A prosthetic thumb carries its own bending drive. Its body is split at x 0; this is the -x half. Datum: the bending axle's middle; x across, y to the palm side, z to the tip (mm).

- Tip at about z 71.
- Axle bush: 9.04 across, pressed in from x -4.75 to -7.5, then an 11 flange. Wheel and clutch: 14.5 across, to x -4.6.
- Worm along z at y -9.55, in 6 square blocks between z -6.8 and 6.5. Motor 12 × 40 from z 8 on; its 2.2 lead leaves sideways at the far end and must come back to the root. A steel plate on the motor's face, 13 wide and 1.5 thick, sits in the housing and takes the motor's torque and the worm's thrust.
- Two dowels, 1.5 × 4, locate the other half: at y -15.1, z 2.5 and at y -0.5, z 10.5.
- Fixed steel cheek at x -8.3, 2 thick, with a tail 3.6 wide and 9.5 long. It points 43° from z toward the back when the thumb is straight.
- Travel: 45° open to 32° closed; stop 2° beyond.
- Soft root cover, sleeve and tip pad fit round it; the cover needs a hold on the flank.
- 22 N at z 62; 3.4 N m overload.
- Wet. 150 a year.

The body is housing and thumb in one: the motor points to the tip, where the length is, and the worm set sits at the root. Sintered PA12 forms both at once. The seats that locate the worm set are cut afterwards, so the mesh doesn't depend on a printed face.

Round the axle the outside is a tight drum of 10.5 mm radius, cut flat at z -9.4 on the root side. Two lugs stand 1.9 mm out from its flank, and the cheek's tail runs between them. They meet it 2° beyond each end of travel. Half the overload at about 8 mm radius is 1700 / 8 = 210 N on a lug.

The lead comes back through a channel beside the motor, on the palm side, and leaves near the root.

Sleeve, cover and pad sit in recesses 0.9 mm deep. The sleeve then stands only 0.15 mm over the skin and the pad 0.35 mm, so their edges hardly catch. The cover's cuff is thicker and stands 1.2 mm over it, so its edge still can. A small lug, 7 × 1.6 mm, holds the cover's tab. Three cross screws close the halves, and their heads sink into this one.

The part in CadQuery (millimetres):

```python
"""Thumb left."""

import math
import cadquery as cq

THUMB_BENDS = (-45, 32)
OVERRUN = 2
CENTRES = 9.55
MOTOR_D = 12
MOTOR_LENGTH = 40
MOTOR_FACE = -8
MOTOR_BED = 0.2
MOTOR_PLATE = (13, 6)
MOTOR_PLATE_T = 1.5
THRUST_SIDE = 6
THRUST_T = 2.25
SHIM_T = 0.3
THRUST_AT = -MOTOR_FACE - MOTOR_PLATE_T - THRUST_T
THRUST_END = THRUST_AT + SHIM_T + THRUST_T
BUSH_D, BUSH_AT, BUSH_FLANGE, BUSH_SEAT = 9, 4.75, 11, 7.5  # the hardest pinch loads the thumb's bushes with 36 MPa
CHAMBER_D, WORM_ROOM, POCKET_R = 15.1, 7.8, 0.75
DOWELS, DOWEL, DOWEL_DEPTH = [(-15.1, -2.5), (-0.5, -10.5)], (1.5, 4), 2.3  # between the halves of a housing
HOUSING_HALF = 8
STEM_BACK = -17
STEM_SEAT = 2.5
HEAD_SCREW = (-15.1, 2)
SMALL_HEAD_R = 10.5
SOFT_SEAT = 0.9
THUMB_ROWS = [(14, 9.8, -17.8, 4.6, 2.4), (22, 9.9, -17.8, 4.2, 2.4), (34, 9.2, -17.7, 2.6, 2.3), (48, 7.9, -17.5, 0, 2.3), (54, 6.9, -15.5, -1.2, 2.1), (60, 5.9, -13.3, -1.6, 2.1), (66, 4.7, -11.8, -2.8, 2)]
THUMB_LENGTH, THUMB_HEAD = 71.5, (5, 4.9)  # radii of its gearbox's back corner and back edges
THUMB_SLEEVE = (22.3, 45)
SLEEVE_SLANT = 22
TAB = (11, 3.8, 7, 1.6)
THUMB_PAD = [(4, 50.5), (-2, 51.7), (-5, 55.5), (-6.4, 63), (-7.9, 75)]
THUMB_SCREWS, THUMB_SEAT, DRIVE_LEAD = [(0.7, 20.5), (0.6, 27)], 3.25, 2.2  # a lead has two cores of AWG 28 and four of AWG 32
LEAD_Y = MOTOR_D / 2 - CENTRES + DRIVE_LEAD / 2
TAIL_W, TAIL_R, STOP_LUG = 3.6, 9.5, (6.4, 3.8, 1.9)  # a cheek's tail runs between two lugs on its housing: their inner radius, width and height
FLEX_TAIL = -43  # the bearing of the flex cheeks' tails from the thumb's length


def bent(body, angle):
    return body.rotate((0, 0, 0), (1, 0, 0), -angle)


def reversed_way(body):
    """In the thumb the motor points to the tip."""
    return body.rotate((0, 0, 0), (0, 1, 0), 180)


def steps(first, last, count):
    return [first + (last - first) * k / (count - 1) for k in range(count)]


def rod(d, start, end):
    way = cq.Vector(*end) - cq.Vector(*start)
    return cq.Workplane(cq.Plane(origin=start, normal=way)).circle(d / 2).extrude(way.Length)


def rod_x(d, x0, x1, y=0, z=0):
    return rod(d, (x0, y, z), (x1, y, z))


def rod_z(d, z0, z1, x=0, y=0):
    return rod(d, (x, y, z0), (x, y, z1))


def brick(x0, x1, y0, y1, z0, z1):
    return cq.Workplane("XY", origin=(x0, y0, z0)).box(x1 - x0, y1 - y0, z1 - z0, centered=False)


def between(rows, at):
    """The row at that station, on curves through the given rows that don't overshoot them."""
    k = min(max(sum(r[0] <= at for r in rows) - 1, 0), len(rows) - 2)
    rate = lambda j, i: (rows[j + 1][i] - rows[j][i]) / (rows[j + 1][0] - rows[j][0])

    def slope(j, i):
        before, after = rate(max(j - 1, 0), i), rate(min(j, len(rows) - 2), i)
        return 2 * before * after / (before + after) if before * after > 0 else 0

    step = rows[k + 1][0] - rows[k][0]
    t = (at - rows[k][0]) / step
    return [(1 + 2 * t) * (1 - t) ** 2 * rows[k][i] + t * (1 - t) ** 2 * step * slope(k, i) + t * t * (3 - 2 * t) * rows[k + 1][i] + t * t * (t - 1) * step * slope(k + 1, i) for i in range(1, len(rows[0]))]


def oval(half_x, half_y, fullness, count, start=0.0):
    """Points at even steps round a full oval. Fullness 2 is an ellipse, 6 nearly a rectangle."""
    reach = lambda a: (abs(math.cos(a)) ** fullness + abs(math.sin(a)) ** fullness) ** (-1 / fullness)
    place = lambda a: (half_x * reach(a) * math.cos(a), half_y * reach(a) * math.sin(a))
    turns = steps(start, start + math.tau, 241)
    fine = [place(a) for a in turns]
    run = [0]
    for a, b in zip(fine, fine[1:]):
        run.append(run[-1] + math.dist(a, b))
    points = []
    for k in range(count):
        s = run[-1] * k / count
        i = sum(r <= s for r in run) - 1
        points.append(place(turns[i] + (turns[1] - turns[0]) * (s - run[i]) / (run[i + 1] - run[i])))
    return points


def closed(points):
    edge = cq.Edge.makeSpline([cq.Vector(*p) for p in points], periodic=True, parameters=list(range(len(points) + 1)))
    return cq.Wire.assembleEdges([edge])


def worm_set_room():
    """What a housing leaves free for wheel, bushes, worm, thrust blocks and motor."""
    y, wide = -CENTRES, MOTOR_PLATE[0] / 2 + 0.15
    half = THRUST_SIDE / 2 + 0.015
    # the seat of both thrust blocks
    pocket = brick(-half, half, y - half, y + half, MOTOR_FACE + 0.3, THRUST_END).edges("|X").fillet(POCKET_R + 0.01)
    plate = (
        cq.Workplane("XY", origin=(0, y, MOTOR_FACE))
        .moveTo(-wide, 0)
        .threePointArc((0, -wide), (wide, 0))
        .lineTo(wide, MOTOR_PLATE[1] + 0.15)
        .lineTo(-wide, MOTOR_PLATE[1] + 0.15)
        .close()
        .extrude(MOTOR_PLATE_T + 0.2)
        .edges("|Z and >Y")
        .fillet(0.5)
    )
    return (
        rod_x(CHAMBER_D, -BUSH_AT, BUSH_AT)
        .union(rod_x(BUSH_D, -12, 12))
        .union(rod_x(BUSH_FLANGE + 0.2, -12, -BUSH_SEAT))
        .union(rod_x(BUSH_FLANGE + 0.2, BUSH_SEAT, 12))
        .union(rod_z(WORM_ROOM, -THRUST_AT, THRUST_AT + SHIM_T, 0, y))
        .union(pocket)
        .union(plate)
        .union(brick(-wide, wide, y - 1.8, y + 1.8, MOTOR_FACE + MOTOR_PLATE_T, MOTOR_FACE + MOTOR_PLATE_T + 1.7))
        .union(rod_z(MOTOR_D + 2 * MOTOR_BED, MOTOR_FACE - MOTOR_LENGTH - 0.5, MOTOR_FACE, 0, y))
    )


def dowel_holes(y, z, ease=0.2):
    """A cutter for the bores in both halves, each with a lead-in at its mouth."""
    holes = rod_x(DOWEL[0], -DOWEL_DEPTH, DOWEL_DEPTH, y, z)
    for side in (-1, 1):
        mouth = cq.Solid.makeCone(DOWEL[0] / 2 + ease + 0.1, DOWEL[0] / 2, ease + 0.1, cq.Vector(-side * 0.1, y, z), cq.Vector(side, 0, 0))
        holes = holes.union(cq.Workplane(obj=mouth))
    return holes


def tail_lugs(first, last):
    """The stops on both sides of a thumb gearbox, for a cheek that swings between these bearings."""
    inner, width, height = STOP_LUG
    lugs = []
    for angle, turn in ((first, -1), (last, 1)):
        for side in (-1, 1):
            xs = sorted((side * (HOUSING_HALF - 1), side * (HOUSING_HALF + height)))
            ys = sorted((turn * TAIL_W / 2, turn * (TAIL_W / 2 + width)))
            lug = bent(brick(*xs, *ys, inner, TAIL_R), angle + turn * OVERRUN + 180)
            lugs.append(lug.intersect(rod_x(2 * TAIL_R, -15, 15)))
    return lugs


def small_gearbox(end, corner, edge):
    """The outside of the thumb's gearboxes, as tight round the worm set as it can be.."""
    side = cq.Workplane("YZ", origin=(-HOUSING_HALF, 0, 0))
    stem = (
        side.polyline([(STEM_BACK, end), (STEM_SEAT, end), (STEM_SEAT, 0), (-3, SMALL_HEAD_R - 0.6), (STEM_BACK, THRUST_END + 1.2)])
        .close()
        .extrude(2 * HOUSING_HALF)
        .edges(cq.selectors.NearestToPointSelector((0, STEM_BACK, THRUST_END + 1.2)))
        .fillet(corner)
    )
    back = (
        brick(-HOUSING_HALF - 0.01, HOUSING_HALF + 0.01, STEM_BACK - 0.01, 20, end - 10, THRUST_END + 2.6)
        .edges("(<Y or >Z) and (not (>Y or <Z))")
        .fillet(edge)
    )
    head = cq.Workplane("YZ", origin=(-HOUSING_HALF, 0, 0)).circle(SMALL_HEAD_R).extrude(2 * HOUSING_HALF)
    return head.union(stem).intersect(back, clean=False)


def digit_skin(depth=0.0):
    """The skin of the thumb, or what lies that deep under it."""
    rows = THUMB_ROWS
    first, last = rows[0][0], rows[-1][0]
    quarter = [math.radians(a) for a in (14, 28, 42, 56, 69, 82)]
    stations = [(z, 1) for z in steps(first, last, 2 + round((last - first) / 3.2))]
    stations += [(last + (THUMB_LENGTH - depth - last) * math.sin(a), math.cos(a)) for a in quarter]
    wires = []
    for z, narrow in stations:
        wide, back, front, fullness = between(rows, min(max(z, first), last))
        wires.append(closed([(u, (back + front) / 2 + v, z) for u, v in oval((wide - depth) * narrow, ((front - back) / 2 - depth) * narrow, fullness, 28, start=4.4)]))
    return cq.Workplane(obj=cq.Solid.makeLoft(wires))


def pad_zone(edge):
    """A cutter right across a digit, from an outline (y, z)."""
    return cq.Workplane("YZ", origin=(-15, 0, 0)).spline(edge).lineTo(edge[0][0], edge[-1][1]).close().extrude(30)


def thumb_lug():
    """The root cover's tabs button over this, one on each flank."""
    return cq.Workplane("YZ", origin=(-15, -7, THUMB_SLEEVE[0] + 1)).rect(TAB[2], TAB[3]).extrude(30).edges("|X").fillet(0.7)


def thumb_band(start):
    """All from there to the sleeve's slanted edge."""
    beyond = bent(brick(-30, 30, -40, 40, 0, 50), SLEEVE_SLANT).translate((0, -8, THUMB_SLEEVE[1]))
    return brick(-20, 20, -30, 20, start, 70).cut(beyond, clean=False)


soft = thumb_band(0).union(pad_zone(THUMB_PAD), clean=False).cut(digit_skin(SOFT_SEAT), clean=False)

gearbox = small_gearbox(-THUMB_ROWS[0][0] - 1, *THUMB_HEAD)
for lug in tail_lugs(*(bend - FLEX_TAIL for bend in THUMB_BENDS)):
    gearbox = gearbox.union(lug, clean=False)

thumb = (
    digit_skin()
    .cut(soft, clean=False)
    .union(thumb_lug().intersect(digit_skin(-0.9)), clean=False)
    .union(reversed_way(gearbox), clean=False)
    .intersect(brick(-30, 0, -60, 60, -60, 90), clean=False)
    .cut(reversed_way(worm_set_room()), clean=False)
)
for at in DOWELS:
    thumb = thumb.cut(reversed_way(dowel_holes(*at)), clean=False)

# the tapping screws' heads sink into this half
for y, z in ((HEAD_SCREW[0], -HEAD_SCREW[1]), *THUMB_SCREWS):
    thumb = thumb.cut(rod_x(1.9 * 1.6 + 0.2, -15, -THUMB_SEAT, y, z), clean=False)
    thumb = thumb.cut(rod_x(1.6 + 0.15, -THUMB_SEAT, 0, y, z), clean=False)

# the motor's lead
thumb = thumb.cut(rod_z(DRIVE_LEAD + 0.4, 14, MOTOR_LENGTH - MOTOR_FACE, 0, LEAD_Y), clean=False)
thumb = thumb.cut(rod(DRIVE_LEAD + 1.2, (0, LEAD_Y, 17), (0, 6, 10.5)), clean=False)

result = thumb
```
